In the middle of a toy drone's roof, one clear piece has two jobs: it shows the light of a small lamp below, and it gathers infrared echoes that arrive level from all sides and sends them down to a receiver. Take the roof's seat as z = 0: below it a 3.9 mm hole runs down to −2.2 mm, the receiver's 3.6 mm lens has its top at −6 mm on the same axis, and the lamp lies at about −9.4 mm, 3.7 mm off the axis. Fingers will press on it from above and must not push it on to the receiver, and propeller tips pass 12 mm from the axis; yearly need, 300,000.

Level light has to turn through a right angle, from any direction, in a piece with no moving parts. A polished cone sunk in the top does this. I mould the lens in acrylic that passes infrared.

The cone is 2.6 mm across and 1.6 mm deep, so its wall stands 39° off the axis. A level ray would meet it at 39°, just short of acrylic's critical angle of 42°. The 5 mm dome round the cone first bends the rays down by 4° or more. They then reflect fully and go down the stem, and the cone needs no mirror coating.

The stem is 3.8 mm across, with 0.1 mm of play for glue in the hole. It ends at −5 mm, 1 mm above the receiver. The 5 mm shoulder rests on the roof and takes a finger's push, so none of it reaches the receiver. Light from the lamp enters the lower end of the stem and leaves through the dome.

The part in CadQuery (millimetres):

```python
"""Lamp lens. Its shoulder lies on z = 0."""

import math
import cadquery as cq

CROWN_Z = 26.2
LENS_D, LENS_Z = 5, 28.7  # height of its tip above the drone's feet, from which CROWN_Z, the top of the roof, is measured too
LENS_PIT_D, LENS_PIT_H = 2.6, 1.6  # a polished cone, which mirrors the echoes down the stem once the dome has bent them
LENS_SEAT_Z = CROWN_Z - 0.1  # its shoulder stands on the cover, which takes a push on it
STEM_D = 3.8
STEM_L = 5
LENS_BOSS_L = 2.2

radius, pit, top = LENS_D / 2, LENS_PIT_D / 2, LENS_Z - LENS_SEAT_Z
waist = top - math.sqrt(radius**2 - pit**2)

result = (
    cq.Workplane("XZ")
    .moveTo(pit, top)
    .lineTo(0, top - LENS_PIT_H)
    .lineTo(0, -STEM_L)
    .lineTo(STEM_D / 2 - 0.4, -STEM_L)
    .lineTo(STEM_D / 2 - 0.05, 0.4 - STEM_L)
    .lineTo(STEM_D / 2, -LENS_BOSS_L)
    .lineTo(STEM_D / 2, 0)
    .lineTo(radius, 0)
    .lineTo(radius, waist)
    .tangentArcPoint((pit, top), relative=False)
    .close()
    .revolve(360, (0, 0, 0), (0, 1, 0))
)
```
